Staff steer a surgical robot's arm by a round handle. It is held by two parallel plates, and this piece sits between them on the handle's axis and keeps them apart.

- The plates' inner faces are 70 mm apart; each plate is 10 mm thick with a 16.5 mm hole, and its end is rounded about that hole to a radius of 20 mm.
- Through one plate comes the handle's M16 stud, through the other a plug's M16 stud. Each reaches 18 mm past its plate's inner face.
- The handle is 38 mm in diameter, and a hand may close on this piece too.
- A 4 mm lead for the handle's push button comes from below, halfway along, and must turn into the hollow handle.
- Load: 150 N across the handle, 71 mm from the nearer end of this piece.
- Four a year.

Both studs pull towards this piece, so it works as a nut for each and as the strut between the plates. Tightening them clamps everything into one stiff frame.

It is turned from 6061 bar, 70 mm long to match the gap and 38 mm across to match the handle, so a hand finds the same thickness on both sides of the plate. Only the plate's rounded end stands 1 mm proud between them. The wide end faces matter: 150 N at 71 mm tries to tilt the joint with 10.7 N·m, and a 38 mm face resists that far better than the stud alone.

Each end is threaded M16, 22 mm deep. The studs engage 18 mm, more than one diameter, and stop short of the bottom, so they clamp the plates and don't jam. Between the threads the bore is 14 mm, which leaves an open way for the lead. A 6.5 mm hole in the underside, halfway along, lets it in. The outer edges of the end faces are chamfered 0.5 mm. Both rims of the 6.5 mm hole are rounded to 0.5 mm, because the lead bends over the inner one and a hand can close on the outer one: left sharp, the one could cut the lead's jacket and the other the hand.

The model, in FreeCAD:

```python
"""Grip spacer. Its middle is the origin, z runs along the handle's axis, and -x is down."""

import FreeCAD as App
import Part
from FreeCAD import Vector

BOOM_W = 110
BOOM_SIDE_T = 10
BOOM_IN = BOOM_W / 2 - BOOM_SIDE_T
HORN_T = 10
GRIP_D = 38
X = Vector(1, 0, 0)
Z = Vector(0, 0, 1)

w = BOOM_IN - HORN_T
spacer = Part.makeCylinder(GRIP_D / 2, 2 * w, Vector(0, 0, -w), Z)
spacer = spacer.makeChamfer(0.5, [e for e in spacer.Edges if isinstance(e.Curve, Part.Circle)])

spacer = spacer.cut(Part.makeCylinder(14 / 2, 2 * w, Vector(0, 0, -w), Z))
for z in (-w, w - 22):
    spacer = spacer.cut(Part.makeCylinder(16 / 2, 22, Vector(0, 0, z), Z))

# the cut starts clear of the bar, which leaves clean rims
spacer = spacer.cut(Part.makeCylinder(6.5 / 2, GRIP_D, Vector(-GRIP_D, 0, 0), X))

# both rims of the lead's hole
rims = [e for e in spacer.Edges if isinstance(e.Curve, Part.BSplineCurve)]
spacer = spacer.makeFillet(0.5, rims)

result = spacer
Part.show(result)
```
